At the tail of a drone's battery tray, one piece must hold two live sockets, park two loose charging plugs and stop the packs from sliding back. Ten a year.

The datum is the tray's lower rear edge, at its middle.
- Tray: 2.5 mm thick, ahead of the datum, with M3 screws from above at x = ±10, y = 7 mm.
- Sockets: XT90, 22.5 x 10.5 x 20 mm, two corners cut by 2.5 mm, mouths to the rear. Their solder cups need 19.5 x 7.5 mm free in front, less the same cut corners.
- Parked plugs sit in rubber caps of the same section, 12 mm long.
- The packs press on a foam strip 58 mm wide, from 6.5 to 16.5 mm above the datum, with up to 62 N.
- A push button, 12 mm square, is taped underneath.
- Plugs are pulled by hand, often with gloves.

Keyed pockets on two levels, at 10 a year, suit a print in PA12 powder, which also insulates the contacts.

The sockets go below the tray, in a body 84 x 31 x 15 mm, at x = ±27. Each pocket has 0.25 mm of play a side and ends in a 1.5 mm ledge, so a plug pushed in hard cannot drive its socket through. Against the pull on a plug the ledge does nothing: there the socket is held by epoxy, which fills the play. The 19.5 x 7.5 mm passage ahead, cut at the same corners, is open for the solder cups. The flat underside takes the button.

Above, a wall 58 mm wide, 13 mm thick and 17 mm high backs the whole foam strip. The caps' pockets are 11 mm deep in its rear, which leaves 2 mm behind them and the caps 1 mm proud. Contact adhesive keeps the caps in when their plugs are pulled.

The packs' push tips the rack about its front edge: 62 x 11.5 / 4 = 178 N, or 89 N for each of two melted-in M3 inserts. Their holes are 7 mm deep.

The model, in build123d:

```python
"""Socket rack. The packs' rear stop: two sockets below the tray, two parking caps above it. Its origin is the tray's lower rear edge."""

from build123d import *

INSERT_D, INSERT_L = 4, 5
LEAD_IN = 0.4
PRINT_PLAY = 0.25  # at each side of a printed seat
BAY_L, PACK_FRONT = 170, -11  # the bay's length between the foam strips at the packs' two ends, and the packs' front, from the craft's middle
BUMPER_T = 2
TRAY_REAR = PACK_FRONT - BAY_L - BUMPER_T
XT_W = 22.5
XT_H = 10.5
XT_L = 20
XT_NOSE = 11
XT_LEDGE = 1.5
RACK_W, RACK_L, RACK_H, RACK_WALL_T, RACK_WALL_W, RACK_WALL_H = 84, 31, 15, 13, 58, 17
RACK_SOCKET_X, RACK_SOCKET_Z, RACK_PARK_X, RACK_PARK_Z, RACK_SCREW_X, RACK_SCREW_Y = 27, -7.5, 14, 10, 10, TRAY_REAR + 7
SIGNS = (1, -1)


def pairs(x, ys):
    return [(side * x, y) for y in ys for side in SIGNS]


def mouths(part, plane):
    """The rims of the holes in a part's faces that lie in a plane."""
    faces = [face for face in part.faces().filter_by(plane) if abs(plane.to_local_coords(face.center()).Z) < 0.001]
    return [edge for face in faces for wire in face.inner_wires() for edge in wire.edges()]


def xt_sketch(less=0.0):
    """The keyed section of an XT90 housing, across y."""
    with BuildSketch(Plane.XZ) as sketch:
        Rectangle(XT_W - 2 * less, XT_H - 2 * less)
        chamfer(sketch.vertices().group_by(Axis.X)[-1], 2.5)
    return sketch.sketch


rear = -XT_L
with BuildPart() as rack:
    with BuildSketch():
        with Locations((0, rear)):
            RectangleRounded(RACK_W, RACK_L, 3, align=(Align.CENTER, Align.MIN))
    extrude(amount=-RACK_H)
    with BuildSketch():
        RectangleRounded(RACK_WALL_W, RACK_WALL_T, 2, align=(Align.CENTER, Align.MAX))
    extrude(amount=RACK_WALL_H)
    for side in SIGNS:
        socket = Pos(side * RACK_SOCKET_X, rear, RACK_SOCKET_Z)
        extrude(socket * xt_sketch(-PRINT_PLAY), XT_L, dir=(0, 1, 0), mode=Mode.SUBTRACT)
        extrude(socket * xt_sketch(XT_LEDGE), RACK_L, dir=(0, 1, 0), mode=Mode.SUBTRACT)
        extrude(Pos(side * RACK_PARK_X, -RACK_WALL_T, RACK_PARK_Z) * xt_sketch(-PRINT_PLAY), XT_NOSE, dir=(0, 1, 0), mode=Mode.SUBTRACT)
    chamfer(mouths(rack, Plane.XZ.offset(-rear)) + mouths(rack, Plane.XZ.offset(RACK_WALL_T)), LEAD_IN)
    with Locations(*pairs(RACK_SCREW_X, [RACK_SCREW_Y - TRAY_REAR])):
        Hole(INSERT_D / 2, INSERT_L + 2)

result = rack.part
```
